- Seat for one rotor motor, on top of a moulded tray at the end of an aircraft's arm.
- Datum: motor axis, x outward along the arm, y across.
- Tray screws: M2.5 at (27, ±19.5) and (-38.5, ±17.5) mm. The rear two also clamp the sleeve's loose cap on the arm's tube, through the plate: it must press on the cap's ears, toward which the tray's rim falls away by 0.4 mm.
- The tray's nose rises at x = 30.5. The arm's sleeve comes in from behind, 29 mm wide up to x = -36 and narrowing to 18 mm at x = -30.
- Motors bolt on from below with M3 screws: 16 mm apart along x with 19 mm along y, a 25 mm circle, or a 27 mm triangle. The turning shaft end needs an 11 mm opening.
- Three leads, 3.5 mm thick, come up from the tray behind the motor's fixed base, under its wider rotor.
- Thrust 25 N, torque 0.6 N m.
- 12,000 a year; sheet cost counts.

One plate has to take three hole patterns, so slots do most of the work. Four slots, 3.2 mm wide, run outward from the 16 and 19 mm spacings to the 25 mm circle. The rear one runs on to 15.6 mm radius for the triangle's third screw, and two round holes take the other two.

The 11 mm opening leaves webs of only 0.9 mm to the 16 mm slots. That is the price of an 11 mm opening inside a 16 mm pattern.

Two horns reach back beside the sleeve to the rear screws, and the outline keeps 0.3 mm of play to sleeve and nose. On each side a slot 4 mm wide and 13 mm long passes the leads. There is one more slot at the front.

It is routed from 2 mm phenolic laminate, for cost. The horns' screws are the most stressed place: an estimated 60 to 90 MPa against about 130, to be tested.

The model, in build123d:

```python
"""Motor plate."""

import math
from build123d import *

SHEET = 2  # thickness of the laminate
M3_HOLE = 3.2
M2_5_HOLE = 2.7
WALL = 2
SLEEVE_SHOULDER = -36
SLEEVE_END = -30
SLEEVE_W = 29
SLEEVE_END_W = 18
EAR_X = -69
HORN_X = -38.5
EAR_Y = 17.5
NOSE_SCREW = (27, 19.5)
MOUNT_SCREWS = [(x, side * y) for x, y in ((EAR_X, EAR_Y), (HORN_X, EAR_Y), NOSE_SCREW) for side in (1, -1)]
TRAY_HIP = (-22, 25)
TRAY_CHEEK = (34, 24)
NOSE_X = 30.5
PLATE_PLAY = 0.3
HORN_R = 3.4
MOTOR_EYE = 11  # the opening that a 5010 outrunner needs under its turning shaft end
MOTOR_CROSS, MOTOR_WIDE, MOTOR_TRIANGLE = (16, 19), 25, 27  # the standard M3 spacings of outrunner motors
TRIANGLE_R = MOTOR_TRIANGLE / math.sqrt(3)
TRIANGLE_X, TRIANGLE_Y = TRIANGLE_R / 2, MOTOR_TRIANGLE / 2
MOTOR_SLOTS = [(angle, spacing / 2, TRIANGLE_R if angle == 180 else MOTOR_WIDE / 2)  # the longest takes the triangle's third screw
               for angle, spacing in zip((0, 90, 180, 270), MOTOR_CROSS * 2)]
FRONT_SLOT_X, FRONT_SLOT = 19.5, (17, 6)
LEAD_SLOT, LEAD_SLOT_W = ((-22, 9.5), (-14, 14)), 4


def mirrored(side):
    """The corners of an outline that is symmetric about x, from those on its +y side."""
    return [*side, *[(x, -y) for x, y in reversed(side) if y]]


def outline(corners, radius=0, inset=0, z=0):
    with BuildSketch(Plane.XY.offset(z)) as plan:
        Polygon(*corners, align=None)
        if inset:
            offset(amount=-inset, kind=Kind.INTERSECTION)
        if radius:
            fillet(plan.vertices(), radius)
    return plan.sketch


front, horn_x, horn_y = NOSE_X - PLATE_PLAY, HORN_X - HORN_R, SLEEVE_W / 2 + PLATE_PLAY
side = [(front, TRAY_CHEEK[1]), TRAY_HIP, (horn_x, EAR_Y + HORN_R - 1), (horn_x, horn_y),
        (SLEEVE_SHOULDER + PLATE_PLAY, horn_y), (SLEEVE_END + PLATE_PLAY, SLEEVE_END_W / 2 + PLATE_PLAY)]
with BuildPart() as plate:
    with BuildSketch():
        add(outline(mirrored(side), WALL))
        for angle, near, far in MOTOR_SLOTS:
            with PolarLocations((near + far) / 2, 1, angle):
                SlotCenterToCenter(far - near, M3_HOLE, mode=Mode.SUBTRACT)
        with Locations((FRONT_SLOT_X, 0)):
            SlotOverall(*FRONT_SLOT, rotation=90, mode=Mode.SUBTRACT)
        for s in (1, -1):
            a, b = [Vector(x, s * y) for x, y in LEAD_SLOT]
            SlotCenterPoint((a + b) / 2, b, LEAD_SLOT_W, mode=Mode.SUBTRACT)
    extrude(amount=SHEET)
    Hole(MOTOR_EYE / 2)
    with Locations((TRIANGLE_X, TRIANGLE_Y), (TRIANGLE_X, -TRIANGLE_Y)):
        Hole(M3_HOLE / 2)
    with Locations(MOUNT_SCREWS[2:]):
        Hole(M2_5_HOLE / 2)

result = plate.part
```
